Please design the lower half of a hollow joint between a rising strut and a level cross arm.

Datum: the middle of the strut's upper end, which is level, 50 mm wide and 70 mm long from front to rear. The arm is a 50 mm square stainless tube. Its underside is 30 mm above the datum, it lies from 108 to 158 mm ahead, and it starts 1 mm left of the middle and runs to the right. A 2 mm lid, made to your outline, will close the top behind the arm and turn down to close the rear.

Three cables, the thickest 6.5 mm, come up the strut through a grommet for a 25 mm hole and go on into the arm.

The arm's load is 10 kg, centred up to 350 mm right of the strut. Splashes of fat are normal. Yearly need: 150.

A shallow tray does it: the floor sits on the strut, and three walls rise 30 mm to carry the arm and the lid. With both on top and every seam welded it becomes a closed box, which resists twist and keeps the cables dry. Walls that ended with their bends would stand 5 to 6 mm apart at the two front corners, and fat would get in. So both walls run 2.8 mm further into each of these corners, which leaves 0.8 mm between them at the left and 1.7 mm at the right. Below that, where the bends end, a hole up to 6 mm wide stays. Both corners are welded shut, hole included, from the walls' tops down to the floor. Beside the arm's left end the walls alone would leave a gap in the top, 44 mm long and up to 8 mm wide. A 3 mm plate, 48 mm long and tapering from 12 to 3 mm, is welded to the left wall there, level with the walls' tops. It reaches 3 mm under the arm and the lid, and both are welded to it. The arm's designer is asked to bevel the lower edge of the arm's left end by 1.5 mm, so that this seam lies flush and a cap still fits on the end. The rear stays without a wall, since the lid closes it.

Tray and plate are cut by laser from 3 mm stainless 304. The tray is folded three times and the plate is welded in, then both are welded to their neighbours.

To the right the tray reaches 143 mm, so the arm has a long seat. The load of 98 N, 350 mm out, then presses with about 240 N on the seat's right end and pulls with about 140 N at its left end, 144 mm away.

The left wall runs at a slant, from 42 mm left of the middle at the rear to 3 mm at the front. It passes just outside the strut and meets the arm's end only at the front. The cable hole is 25 mm across and lies 3 mm ahead of the datum, over the strut's opening.

CAD program (build123d, mm):

```python
"""Arm shoe. The brief's datum is at (-448, -342.2, 1201) here; the front lies toward -Y, the right toward +X."""

import math
from build123d import *

COLUMN_X = -448
ARM_FRONT = -500
ARM_Z = 1231
ARM_LEFT = -449
ARM_TUBE = 50
SHOE_Z, SHOE_T = 1201, 3
SHOE = [(ARM_LEFT - 2, ARM_FRONT), (-305, ARM_FRONT), (-305, -294), (-490, -294)]
Z = Vector(0, 0, 1)
CUT = Mode.SUBTRACT
DOWN = (Align.CENTER, Align.CENTER, Align.MAX)
POINT = math.tan(math.radians(31))  # a drill's cone, for each mm of radius


def XY(z=0):
    return Plane.XY.offset(z)


def outline(*corners):
    """A closed sketch. A third number rounds a corner or, if negative, chamfers it."""
    if sum(a[0] * b[1] - a[1] * b[0] for a, b in zip(corners, corners[1:] + corners[:1])) < 0:
        corners = corners[::-1]
    points, spans = [Vector(c[0], c[1]) for c in corners], []
    for k, (p, corner) in enumerate(zip(points, corners)):
        size = corner[2] if len(corner) > 2 else 0
        back, on = (points[k - 1] - p).normalized(), (points[(k + 1) % len(points)] - p).normalized()
        half = math.radians(back.get_angle(on)) / 2
        reach = size / math.tan(half) if size > 0 else -size
        crown = p + (back + on).normalized() * (size / math.sin(half) - size) if size > 0 else None
        spans.append((p + back * reach, crown, p + on * reach))
    edges = []
    for (a, crown, b), after in zip(spans, spans[1:] + spans[:1]):
        if crown is not None:
            edges.append(Edge.make_three_point_arc(a, crown, b))
        edges += [Edge.make_line(p, q) for p, q in ((a, b if crown is None else a), (b, after[0])) if (p - q).length > 1e-5]
    return Face(Wire(edges))


def rect(u0, u1, v0, v1, r=0):
    return outline((u0, v0, r), (u1, v0, r), (u1, v1, r), (u0, v1, r))


def bend_radius(t):
    return t if t < 3 else t + 1


def left_of(a, b):
    return Z.cross(Vector(b) - Vector(a)).normalized()


def fold(face, a, b, t, angle):
    """A bend on the edge from a to b of a sheet that lies on face, left of that edge. Gives the plane of the next flat: x from b back to a, y outward."""
    out, along = -left_of(a, b), Vector(b) - Vector(a)
    axis = Axis(Vector(b) + Z * (bend_radius(t) + t if angle > 0 else -bend_radius(t)), along * -math.copysign(1, angle))
    edge = Face(Wire.make_polygon([Vector(a), Vector(b), Vector(b) + Z * t, Vector(a) + Z * t]))
    add(face.location * Solid.revolve(edge, abs(angle), axis))
    turn = Location((0, 0, 0), axis.direction, abs(angle))
    return Plane(face.location * Pos(axis.position) * turn * Pos(-axis.position) * Plane(Vector(b), out.cross(Z), Z).location)


def flange(face, a, b, t, *legs, lap=(0, 0)):
    """An edge flange of one or more legs, each (angle, flat length); lap lets the first leg close its corners at a and at b."""
    length = (Vector(b) - Vector(a)).length
    for angle, flat in legs:
        face = fold(face, a, b, t, angle)
        extrude(face * rect(-lap[1], length + lap[0], 0, flat), t)
        a, b, lap = (length, flat), (0, flat), (0, 0)


def tray(face, corners, heights, t):
    """A flat with an upright flange on each side; corners run anticlockwise round the outside, and a height of 0 leaves a side plain."""
    zone, sides = bend_radius(t) + t, list(zip(corners, corners[1:] + corners[:1]))
    lines = [(left_of(a, b), left_of(a, b).dot(Vector(a)) + zone * (h > 0)) for (a, b), h in zip(sides, heights)]
    inner = [((d * n.Y - e * m.Y) / m.cross(n).Z, (e * m.X - d * n.X) / m.cross(n).Z) for (m, d), (n, e) in zip(lines[-1:] + lines, lines)]
    extrude(face * outline(*inner), t)
    lap = bend_radius(t) * 0.75 - 0.2  # only where two flanges meet
    for a, b, h, before, after in zip(inner, inner[1:] + inner[:1], heights, heights[-1:] + heights, heights[1:] + heights[:1]):
        if h:
            flange(face, a, b, t, (90, h - zone), lap=(lap * (before > 0), lap * (after > 0)))


def drill(places, d, depth, pointed=False):
    with Locations(*places):
        Cylinder(d / 2, depth, align=DOWN, mode=CUT)
        if pointed:
            with Locations((0, 0, -depth)):
                Cone(0, d / 2, d / 2 * POINT, align=DOWN, mode=CUT)


SHOE_GROMMET = Pos(COLUMN_X, -345, SHOE_Z + SHOE_T)
GAP_RIGHT, GAP_ENDS = ARM_LEFT + 3, (ARM_FRONT + 5, ARM_FRONT + ARM_TUBE + 3)  # the gap's plate reaches 3 under the arm and the lid
GAP_LEFT = [SHOE[0][0] + (SHOE[3][0] - SHOE[0][0]) * (y - ARM_FRONT) / (SHOE[3][1] - ARM_FRONT) + SHOE_T / 2 for y in GAP_ENDS]  # drawn to the middle of the left wall, as welded; it is cut to the wall's inner face

with BuildPart() as shoe:
    tray(XY(SHOE_Z), SHOE, [ARM_Z - SHOE_Z, ARM_Z - SHOE_Z, 0, ARM_Z - SHOE_Z], SHOE_T)
    extrude(XY(ARM_Z - SHOE_T) * outline((GAP_LEFT[0], GAP_ENDS[0]), (GAP_RIGHT, GAP_ENDS[0]), (GAP_RIGHT, GAP_ENDS[1]), (GAP_LEFT[1], GAP_ENDS[1])), SHOE_T)  # a plate closes the top beside the arm's end
    drill([SHOE_GROMMET], 25, SHOE_T)  # for the cables

result = shoe.part
```
